Behind the plastic front of a battery pack, a wall must carry that front and close the case, yet let at least 1.4 cm² of air pass low down. In mm, with x from the centre plane, y from the pack's face and z from the table, the front seats at y 22 with 2.9 mm tapping screws at x ±60, z 40 and 190, and two hooks 1.4 thick at x ±56, which enter between z 16 and 26, drop, and catch at y 23.2. The wall stands on the base's floor at z 6, between base flanges that have their inner faces at x ±68.6 and end at z 25, and is joined at x ±51.5 and ±61.5, y 33, under the 2 mm foot of a battery stop whose face is at y 44; the cover's inner faces are at x ±69.7, with an M3 screw each side at y 31, z 180, and a top rail rests at z 209.2 with an M3 screw at x 0, y 35. A finger may press the front with 50 N; 3,000 a year, indoors.

A flanged plate does all of this in one piece of 1.0 mm galvanised sheet, laser cut and bent, with no tool to pay for.

The wall stops at z 14.5 and stands on two feet that begin at x ±46. Between them is an air slot of 92 x 8.5 mm, 7.8 cm², which leaves room for parts behind it. Each foot takes two rivets.

The side flanges are 15 mm deep and run from z 26, just above the base's flanges, to z 195. They hold the clinch nuts for the cover's screws. The top flange is 19 mm deep, enough for the rail's nut at y 35.

The hooks pass through slots of 3 x 10 mm. Once dropped, they catch behind the lower edge, with 0.2 mm of play on the 1.0 mm sheet. The holes for the front's screws are 4 mm, so that moulding shrinkage doesn't matter.

The part in CadQuery (millimetres):

```python
"""Front plate. Plain flanged wall behind the grille; air passes under it, between its two feet."""

import cadquery as cq

WIDTH = 145
HEIGHT = 216
BEZEL_H = 213
BEZEL_D = 25
LIP = 3
BOSS_X = 60
BOSS_ZS = (40, 190)
HOOK_X = 56
HOOK_Z = 16
HOOK_SLOT = (3, 10)
SHEET = 1.0
COVER_T = 0.8
BEND_R = 1.0
CORNER_R = 3  # free corners that hands and leads meet
RELIEF = 2.5
FLANGE, SCREW_IN = 15, 9  # width of a flange, and its screw line from the outer face
CLINCH_HOLE = {3: 4.2, 4: 5.4}
WIDE_HOLE = 4  # for the front's 2.9 screws, as moulding shrinkage lies between them
RIVET_HOLE = 3.3
CASE_INSET = 2  # the cover lies this far inside the bezel's rim
FRONT_Y = BEZEL_D - LIP
COVER_X = WIDTH / 2 - CASE_INSET
COVER_Z = HEIGHT - CASE_INSET
COAT = 0.1  # room for the powder coat inside the cover
FRAME_X = COVER_X - COVER_T - COAT
FRAME_Z = COVER_Z - COVER_T
BASE_Z = HEIGHT - BEZEL_H + CASE_INSET
FLOOR_Z = BASE_Z + SHEET
BASE_TOP = BASE_Z + 20
AIR_SLOT_Z = 14.5  # the wall's lower edge, and the top of the air slot
AIR_SLOT_W, FRONT_RIVET_XS = 92, (51.5, 61.5)
SIDE_FLANGE_ZS = (BASE_TOP + SHEET, 195)  # they end low, so that the cover's legs can spring over them
COVER_SCREW_ZS = (19, 180)
RAIL_Y = 26
RAIL_CUP_H = 3  # sinks the front screw's head under the cover
FRONT_TOP, FRONT_TOP_FLANGE = FRAME_Z - SHEET - RAIL_CUP_H, 19  # the cover's edge passes over this flange
BAY_Y = 44  # face of the front stop
SIDES = (-1, 1)

OUTER_R = BEND_R + SHEET


def folded(x, width, flange_y, flange_z, end_z):
    """An upright sheet from end_z to flange_z, bent there into a flange that ends at flange_y."""
    up = 1 if end_z > flange_z else -1
    return (
        cq.Workplane("YZ", origin=(x, 0, 0))
        .moveTo(flange_y, flange_z)
        .lineTo(FRONT_Y + OUTER_R, flange_z)
        .tangentArcPoint((-OUTER_R, up * OUTER_R))
        .lineTo(FRONT_Y, end_z)
        .lineTo(FRONT_Y + SHEET, end_z)
        .lineTo(FRONT_Y + SHEET, flange_z + up * OUTER_R)
        .tangentArcPoint((BEND_R, -up * BEND_R))
        .lineTo(flange_y, flange_z + up * SHEET)
        .close()
        .extrude(width)
        .edges("|Z and >Y")
        .fillet(CORNER_R)
    )


edge, half = FRONT_Y + FLANGE, FRAME_X - RELIEF
plate = folded(-half, 2 * half, FRONT_Y + FRONT_TOP_FLANGE, FRONT_TOP, AIR_SLOT_Z)

# side flanges and feet
sides = (
    cq.Workplane("XY", origin=(0, 0, SIDE_FLANGE_ZS[0]))
    .moveTo(-FRAME_X, edge)
    .lineTo(-FRAME_X, FRONT_Y + OUTER_R)
    .tangentArcPoint((OUTER_R, -OUTER_R))
    .lineTo(FRAME_X - OUTER_R, FRONT_Y)
    .tangentArcPoint((OUTER_R, OUTER_R))
    .lineTo(FRAME_X, edge)
    .lineTo(FRAME_X - SHEET, edge)
    .lineTo(FRAME_X - SHEET, FRONT_Y + OUTER_R)
    .tangentArcPoint((-BEND_R, -BEND_R))
    .lineTo(-FRAME_X + OUTER_R, FRONT_Y + SHEET)
    .tangentArcPoint((-BEND_R, BEND_R))
    .lineTo(-FRAME_X + SHEET, edge)
    .close()
    .extrude(SIDE_FLANGE_ZS[1] - SIDE_FLANGE_ZS[0])
    .edges("|X and >Y")
    .fillet(CORNER_R)
)
plate = plate.union(sides)
for x in (-half, AIR_SLOT_W / 2):
    plate = plate.union(folded(x, half - AIR_SLOT_W / 2, BAY_Y, FLOOR_Z, AIR_SLOT_Z))

hooks = (
    cq.Workplane("XZ", origin=(0, FRONT_Y, 0))
    .pushPoints([(s * HOOK_X, HOOK_Z + HOOK_SLOT[1] / 2) for s in SIDES])
    .rect(*HOOK_SLOT)
    .extrude(2 * SHEET, both=True)
)

# holes for the clinch nuts of the cover's and the rail's front screws
cover_nuts = (
    cq.Workplane("YZ", origin=(0, FRONT_Y + SCREW_IN, COVER_SCREW_ZS[1]))
    .circle(CLINCH_HOLE[3] / 2)
    .extrude(COVER_X, both=True)
)
rail_nut = (
    cq.Workplane("XY", origin=(0, RAIL_Y + SCREW_IN, FRONT_TOP))
    .circle(CLINCH_HOLE[3] / 2)
    .extrude(2 * SHEET, both=True)
)

bezel_screws = (
    cq.Workplane("XZ", origin=(0, FRONT_Y, 0))
    .pushPoints([(s * BOSS_X, z) for s in SIDES for z in BOSS_ZS])
    .circle(WIDE_HOLE / 2)
    .extrude(2 * SHEET, both=True)
)
front_rivets = (
    cq.Workplane("XY", origin=(0, (FRONT_Y + BAY_Y) / 2, FLOOR_Z))
    .pushPoints([(s * x, 0) for s in SIDES for x in FRONT_RIVET_XS])
    .circle(RIVET_HOLE / 2)
    .extrude(2 * SHEET, both=True)
)

result = plate.cut(hooks).cut(cover_nuts).cut(rail_nut).cut(bezel_screws).cut(front_rivets)
```
